- Reinforces an inflated airship hull round its filling valve, on top of the hull.
- Datum: the valve's axis. The hull skin has a 47 mm hole there and curves across the ship to a radius of about 914 mm; lengthwise it is nearly straight.
- The valve's neck is 46 mm across. Its 80 mm flange is welded to this part's outer face.
- A loose fabric flap covers the valve. It reaches 84 mm ahead and 80 mm aft, and is welded to this part along one hem only, which lies 100 to 112 mm to starboard.
- Skin tension at the highest gas pressure, 580 Pa: about 0.53 N/mm.
- Crews screw the valve's cap on and off by hand. Sun and dry weather; folded for transport.
- Yearly need: 60.

The hole interrupts 47 mm of skin, so about 47 × 0.53 = 25 N of tension has to pass round it, and hands twist the valve there as well. A second layer of coated fabric, 0.5 mm thick, twice the skin, takes both.

The size comes from the flap. Its hem ends 112 mm from the axis, so a 250 mm square, reaching 125 mm each way, leaves 13 mm beyond it. The same square gives 85 mm of fabric outside the valve's flange to spread the load into the skin.

The 47 mm hole matches the skin's and clears the neck by 0.5 mm all round. The hull curves one way only here, near enough, so the piece is laser-cut flat, welded on while its panel of skin still lies flat, and bends to the girth as the hull is inflated. It needs no form.

The part in build123d (millimetres):

```python
"""Front doubler."""

import functools
import math
from build123d import *

HULL_ARCS = [(350, 55), (1150, 30), (3200, 12), (6500, 0), (12500, -14), (4500, -28), (650, -50)]  # radius, slope where it ends; the tail's tip closes the outline
DOUBLER, DOUBLER_T = 250, 0.5
FRONT_X = 1350
VALVE_NECK = 46


def sin(degrees):
    return math.sin(math.radians(degrees))


def cos(degrees):
    return math.cos(math.radians(degrees))


@functools.cache
def hull_arcs():
    """Centre, radius and the slopes at both ends of each arc of the outline, from nose to tail."""
    arcs, x, r, fore = [], 0, 0, 90
    for radius, aft in HULL_ARCS:
        cx, cr = x + radius * sin(fore), r - radius * cos(fore)
        arcs.append((cx, cr, radius, fore, aft))
        x, r, fore = cx - radius * sin(aft), cr + radius * cos(aft), aft
    tip = r / cos(fore)
    return arcs + [(x + tip * sin(fore), 0, tip, fore, -90)]


def hull_point(slope, lift=0):
    cx, cr, radius, _, _ = next(arc for arc in hull_arcs() if slope >= arc[4])
    return cx - (radius + lift) * sin(slope), cr + (radius + lift) * cos(slope)


def hull_slope(x):
    cx, _, radius, _, _ = next(arc for arc in hull_arcs() if x <= arc[0] - arc[2] * sin(arc[4]))
    return math.degrees(math.asin((cx - x) / radius))


def girth_radius(x):
    """The radius to which the skin curves across the hull at a station."""
    return hull_point(hull_slope(x))[1] / cos(hull_slope(x))


x = FRONT_X
size = (DOUBLER, DOUBLER)
thick = DOUBLER_T
bore = VALVE_NECK + 1
ahead = 0

radius, (long, wide) = girth_radius(x), size
half = math.degrees(wide / 2 / radius)
with BuildPart() as patch:
    with BuildSketch(Plane(Pos(0, 0, -radius) * Rot(90 - half, 0, 0))):
        with Locations((-ahead, radius + thick / 2)):
            Rectangle(long, thick)
    revolve(axis=Axis((0, 0, -radius), (1, 0, 0)), revolution_arc=2 * half)
    Cylinder(bore / 2, 20, mode=Mode.SUBTRACT)

result = patch.part
```
